One side of a drone's camera tilts on a motor, the other on a small ball bearing. This pivot carries that bearing from the fork's arm. Distances run inward from the arm's outer face.
- Fork arm: 1.25 mm thick, 4.0 mm hole. The pivot goes in from outside, after the camera is in place, and is glued to the arm.
- Bearing: type 683, bore 3 mm, 3 mm wide, inner ring 4.3 mm across, from 6.95 to 9.95 mm.
- Outside the arm a cap leaves 0.5 mm.
- The camera's cable is coiled round the pivot at 6 mm radius, and must stay clear.
- Load: 7 N across the bearing when the camera is knocked.
- Every gram counts.
- 60,000 a year.

The bearing needs a round, true seat, and the piece must pass a 4.0 mm hole. That makes it a turned part: aluminium 6061, turned, drilled and parted from bar in one chucking, so its diameters run true to each other.

A flange of 5.2 mm, 0.4 mm thick, stops it on the arm's outer face and fits under the cap. The 3.95 mm body fills the hole and runs to a shoulder at 6.95 mm. The shoulder is chamfered to 3.6 mm, so it touches only the inner ring. The last 3 mm is 3.0 mm across, for the bearing.

A 1.8 mm bore right through saves weight, and strength allows it. From arm to bearing middle is 7.2 mm, so 7 N gives 50 N mm, or about 9 MPa in the 3.95 mm tube.

CAD program (build123d, mm):

```python
"""Tilt pivot."""

import math
from functools import cache
from build123d import *

gimbal_motor_h = 4.6
camera_half = 11.9
pivot_d, pivot_bore, pivot_flange = 3.95, 1.8, (5.2, 0.4)
yoke_t = 1.25


def outline(corners, inset=0.0, on=Plane.XY):
    """A face within the corners (x, y, radius), its sides moved in by inset: one figure, or one a side."""
    count, spots = len(corners), [Vector(c[0], c[1]) for c in corners]
    insets = inset if isinstance(inset, list) else [inset] * count
    hand = math.copysign(1, sum(spots[k - 1].cross(spots[k]).Z for k in range(count)))
    ways = [(spots[(k + 1) % count] - spots[k]).normalized() for k in range(count)]
    bends = []
    for k, corner in enumerate(corners):
        a, b = ways[k - 1], ways[k]
        turn = a.cross(b).Z
        at = spots[k] + (b * insets[k - 1] - a * insets[k]) * (hand / turn)
        if len(corner) < 3:
            bends.append((at, None, at))
            continue
        r = max(corner[2] - math.copysign(1, turn * hand) * (insets[k - 1] + insets[k]) / 2, 0.2)
        half = math.acos(a.dot(b)) / 2
        bends.append((at - a * r * math.tan(half), at + (b - a).normalized() * r * (1 / math.cos(half) - 1), at + b * r * math.tan(half)))
    edges = []
    for k, (start, middle, end) in enumerate(bends):
        edges += [Edge.make_three_point_arc(start, middle, end)] if middle is not None else []
        edges.append(Edge.make_line(end, bends[(k + 1) % count][0]))
    return on * Face(Wire(edges))


FRONT = Plane.XZ


def turned(profile, mode=Mode.ADD):
    """A profile (radius, z) revolved about z."""
    return revolve(outline(profile, on=FRONT), Axis.Z, mode=mode)


yoke_inner = camera_half + 0.2 + gimbal_motor_h
yoke_outer = yoke_inner + yoke_t
pivot_reach = yoke_outer - camera_half + 0.9


@cache
def make_tilt_pivot():
    """Bored through to save weight. Origin under the flange."""
    (flange_d, flange_t), r, end = pivot_flange, pivot_d / 2, pivot_reach + 3
    with BuildPart() as pivot:
        turned([(pivot_bore / 2, -flange_t), (flange_d / 2, -flange_t), (flange_d / 2, 0), (r, 0), (r, pivot_reach - 0.2), (1.8, pivot_reach),
                (1.5, pivot_reach), (1.5, end - 0.2), (1.3, end), (pivot_bore / 2, end)])  # the 683 bearing's bore is 3
    return pivot.part


result = make_tilt_pivot()
```
